- Guides two current brushes and collects 250 A (60 % duty) from them.
- Datum: the face of an insulating board, 56 mm wide, and the midpoint between two 14 mm holes in it. These lie 33 mm apart along the ring's axis and let the brushes' pigtails out.
- Copper ring: 60 mm diameter, 70 mm long, its axis 83 mm from the board. Nothing but the brushes may touch it.
- Brushes: round, 27.9 mm diameter, 32 mm long when new, 8 mm of wear. Springs of 20 mm diameter push them off the board, each with 25 N on a new brush and 12 N on a worn one.
- Board's fixing holes: for M5 screws, 18 mm to each side of the midpoint, across the row of brushes.
- One 50 mm² lead with an M8 lug arrives from one side; two pigtails with M6 eyes return to the other.
- Brush dust, warm air.
- Yearly need: 40.

The holder is guide and busbar in one, so it is milled from a solid block of brass C360, which conducts, threads well and lets the brushes slide.

The block is 50 mm deep and stops 3 mm short of the ring. A new brush is guided over 29 mm, a worn one over 21 mm, so neither tips. The two 28 mm bores run right through and are chamfered at the back, where brushes and springs go in.

Along the ring it is 70 mm long, which leaves 4.5 mm outside each bore and 5 mm between them. Across, it is as wide as the board, 56 mm; the 14 mm beside the bores holds the threads.

The M8 thread for the lead enters one side between the bores. Each pigtail has an M6 thread of its own on the other side, so neither contact depends on the other's screw.

The part in CadQuery (millimetres):

```python
"""Brush holder. z points at the current ring."""

from math import radians, tan
import cadquery as cq

PITCH = {4: 0.7, 5: 0.8, 6: 1, 8: 1.25, 10: 1.5, 12: 1.75}
LEAD = 1  # what the chamfer adds to a brush bore's diameter
RING_L = 70
BRUSH_D = 28
BRUSH_PITCH = 33
HOLDER_W = 56
HOLDER_H = RING_L
HOLDER_L = 50
HOLDER_SCREWS = 36
TERMINAL_AT = 30
TERMINAL_THREAD = 13
PIGTAIL_Y = 8
PIGTAIL_THREAD = 10


def tapped_hole(d, depth):
    """A blind thread below z = 0, with the tap drill's hole three pitches deeper."""
    core, floor = (d - PITCH[d]) / 2, depth + 3 * PITCH[d]
    return (
        cq.Workplane("XZ")
        .polyline([(0, 0), (d / 2, 0), (d / 2, -depth), (core, -depth), (core, -floor), (0, -floor - core * tan(radians(31)))])
        .close()
        .revolve(360, (0, 0), (0, 1))
        .val()
    )


def tapped_holes(places, d, depth):
    """Tapped holes at the workplane's points, going in against its normal."""
    hole = tapped_hole(d, depth)
    return places.eachpoint(lambda loc: hole.moved(loc), True)


BOTTOM = cq.Workplane("YX")
TERMINAL_SIDE = cq.Workplane("YZ", origin=(HOLDER_W / 2, 0, TERMINAL_AT))
PIGTAIL_SIDE = cq.Workplane("ZY", origin=(-HOLDER_W / 2, 0, TERMINAL_AT))

BRUSH_HOLES = [(side * BRUSH_PITCH / 2, 0) for side in (-1, 1)]
PIGTAIL_HOLES = [(0, side * PIGTAIL_Y) for side in (-1, 1)]
HOLDER_HOLES, HOLDER_THREAD = [(0, side * HOLDER_SCREWS / 2) for side in (-1, 1)], 12

holder = (
    cq.Workplane("XY")
    .box(HOLDER_W, HOLDER_H, HOLDER_L, centered=(True, True, False))
    .copyWorkplane(BOTTOM)
    .pushPoints(BRUSH_HOLES)
    .cskHole(BRUSH_D, BRUSH_D + LEAD, 90)
    .cut(tapped_holes(BOTTOM.pushPoints(HOLDER_HOLES), 5, HOLDER_THREAD))
    .cut(tapped_holes(TERMINAL_SIDE.pushPoints([(0, 0)]), 8, TERMINAL_THREAD))
    .cut(tapped_holes(PIGTAIL_SIDE.pushPoints(PIGTAIL_HOLES), 6, PIGTAIL_THREAD))
)

result = holder
```
